- Base for the electrical parts under the top panel of a bathroom cabinet; a separate cover closes it from below.
- Datum: middle of its lower face; x right, y forward, z down.
- Above: a flat wooden panel, at most 20 mm up, into which it is fixed.
- Room: lamp screws end at x = -128, and a cabinet hanger starts at x = 118.
- Cover: 200 x 80 outside, 2.2 walls, fixed by 3.5 x 13 screws through 3 mm ears at x = ±108.
- It carries an LED driver 78 x 30 x 20 with 3 mm lugs, a terminal strip (two 2.2 mm screws 8 apart) and a cable clamp (two 3.5 mm screws 20 apart).
- A 12 V socket, M8 with 7.3 flats, faces left at y = 21, z = 9.
- The mains cable, up to 9 across, enters from the rear at x = -78.
- Load: 54 N down at x = 58, from a plug being pulled.
- 230 V inside. 10,000 a year.

Live parts call for a flame-retardant insulator, and the many bosses call for moulding, so this is ABS V0.

The screws set the height. A 13 mm screw through a 3 mm lug goes 10 deep, and its hole is 11.5. A plinth 13 high therefore keeps their tips off the wooden panel. It is hollow from above, with a 2.2 mm face and walls, and the bosses stand inside.

The plinth is 232 x 80 at its face and fits between lamp screws and hanger. Two through holes at x = ±108, set 17 off the middle in opposite directions, leave the middle for the cover's screws. The plug's pull puts about 42 N on the nearer one.

A rim 3 high and 1.2 thick locates the cover, with a 10 mm gap for the cable. A 2 mm tab has a slot 7.7 wide, open at its end: the socket drops in, and its flats stop it turning. Outer walls have 1.5 degrees of draft.

The part in FreeCAD (millimetres):

```python
"""Switch box."""

import math
import FreeCAD as App
import Part
from FreeCAD import Vector

HANDS = (-1, 1)  # left and right
DRAFT = 1
BASE_H = 13
BOX_L = 200
BOX_W = 80
BOX_R = 6
BOX_WALL = 2.2
BOX_DRAFT = 1.5
EAR_L = 16
EAR_HOLE = 4
BOX_SCREW_Y = 17
RIM_H, RIM_WALL, COVER_PLAY = 3, 1.2, 0.3
RIB_DRAFT = 0.5
DRIVER_AT = (-34, 21)
DRIVER_SCREW_X = 35.5  # 1 short of the ends of the lugs' slots, so that the heads pass the leads' collars
STRIP_AT = (-38, -19)
STRIP_PITCH = 8
CABLE_THICK = 9
CLAMP_AT = (-78, -29)
CLAMP_PITCH = 20
SOCKET_Z = 9
SOCKET_D = 8
SOCKET_FLATS = 7.3
TAB_W = 20
TAB_H = 18
TAB_T = 2
EAR_X, EAR_SPAN, TAB_X = (BOX_L + EAR_L) / 2, BOX_L + 2 * EAR_L, BOX_WALL + 0.5 - BOX_L / 2
BOX_SCREWS = [(s * EAR_X, -s * BOX_SCREW_Y) for s in HANDS]
COVER_SCREWS = [(s * EAR_X, 0) for s in HANDS]
DRIVER_SCREWS = [(DRIVER_AT[0] + s * DRIVER_SCREW_X, DRIVER_AT[1]) for s in HANDS]
CLAMP_SCREWS = [(CLAMP_AT[0] + s * CLAMP_PITCH / 2, CLAMP_AT[1]) for s in HANDS]
STRIP_SCREWS = [(STRIP_AT[0], STRIP_AT[1] + s * STRIP_PITCH / 2) for s in HANDS]


def slope(height, angle):
    return height * math.tan(math.radians(angle))


def drafted(length, width, radius, z, height, draft, at=(0, 0)):
    """A rounded block that narrows from its face at z; z is down, so a negative height points up."""
    h = abs(height)
    inset = slope(h, draft)
    a, b = length / 2, width / 2
    x, y = a - radius, b - radius  # centres of the corners
    along = [Vector(-a, -y, 0), Vector(a, -y, 0), Vector(a - inset, -y, h), Vector(inset - a, -y, h)]
    across = [Vector(-x, -b, 0), Vector(-x, b, 0), Vector(-x, b - inset, h), Vector(-x, inset - b, h)]
    block = Part.Face(Part.makePolygon(along + along[:1])).extrude(Vector(0, 2 * y, 0))
    parts = [Part.Face(Part.makePolygon(across + across[:1])).extrude(Vector(2 * x, 0, 0))]
    for i, (cx, cy) in enumerate([(x, y), (-x, y), (-x, -y), (x, -y)]):
        corner = Part.makeCone(radius, radius - inset, h, Vector(0, 0, 0), Vector(0, 0, 1), 90)
        corner = corner.rotated(Vector(0, 0, 0), Vector(0, 0, 1), 90 * i)
        parts.append(corner.translated(Vector(cx, cy, 0)))
    block = block.multiFuse(parts).removeSplitter()
    if height < 0:
        block = block.rotated(Vector(0, 0, 0), Vector(1, 0, 0), 180)
    return block.translated(Vector(at[0], at[1], z))


def box_outline(inset, z, height, length=BOX_L):
    """A drafted block on the cover's outline, less inset all round."""
    return drafted(length - 2 * inset, BOX_W - 2 * inset, BOX_R - inset, z, height, BOX_DRAFT)


def cones(places, radius, z, depth):
    """Round pegs that narrow upwards from the given radius at z."""
    return Part.makeCompound([
        Part.makeCone(radius, radius - slope(depth, DRAFT), depth, Vector(x, y, z), Vector(0, 0, -1))
        for x, y in places
    ])


BASE_FLARE, RIM_IN = slope(BASE_H, BOX_DRAFT), BOX_WALL + COVER_PLAY
BOSSES = [(BOX_SCREWS, 7.4, BASE_H, EAR_HOLE, BASE_H), (COVER_SCREWS + DRIVER_SCREWS + CLAMP_SCREWS, 7, BASE_H, 2.8, BASE_H - 1.5),
          (STRIP_SCREWS, 5, 9, 1.8, 7.5)]  # places, diameter and height of the boss, mean diameter and depth of its hole


def box_body():
    """A plinth with a rim that locates the cover and a slotted tab for the lamp's socket."""
    tab_at = (TAB_X + TAB_T / 2, DRIVER_AT[1])
    cable_gap = Part.makeBox(
        CABLE_THICK + 1, BOX_W / 2, RIM_H, Vector(CLAMP_AT[0] - (CABLE_THICK + 1) / 2, -BOX_W * 3 / 4, 0)
    )
    body = (
        box_outline(RIM_IN, 0, RIM_H)
        .cut(box_outline(RIM_IN + RIM_WALL, RIM_H, -RIM_H))
        .cut(cable_gap)
        .fuse(box_outline(-BASE_FLARE, -BASE_H, BASE_H, EAR_SPAN))
        .fuse(drafted(TAB_T, TAB_W, 0.5, 0, TAB_H, RIB_DRAFT, tab_at))
        .cut(drafted(TAB_W, SOCKET_FLATS + 0.4, 0.5, TAB_H, SOCKET_Z - SOCKET_D / 2 - TAB_H, RIB_DRAFT, tab_at))
    )
    for places, _, _, hole, depth in BOSSES:
        body = body.cut(cones(places, (hole + slope(depth, DRAFT)) / 2, 0, depth))
    return body


def box_hollow():
    """The plinth's hidden side, round the bosses."""
    hollow = box_outline(BOX_WALL - BASE_FLARE, -BASE_H, BASE_H - BOX_WALL, EAR_SPAN)
    for places, boss, height, _, _ in BOSSES:
        depth = height - BOX_WALL
        hollow = hollow.cut(cones(places, boss / 2 + slope(depth, DRAFT), -BOX_WALL, depth))
    top = max(hollow.Faces, key=lambda face: face.CenterOfMass.z)
    return hollow.makeFillet(0.8, top.Edges)


result = box_body().cut(box_hollow()).removeSplitter()
Part.show(result)
```
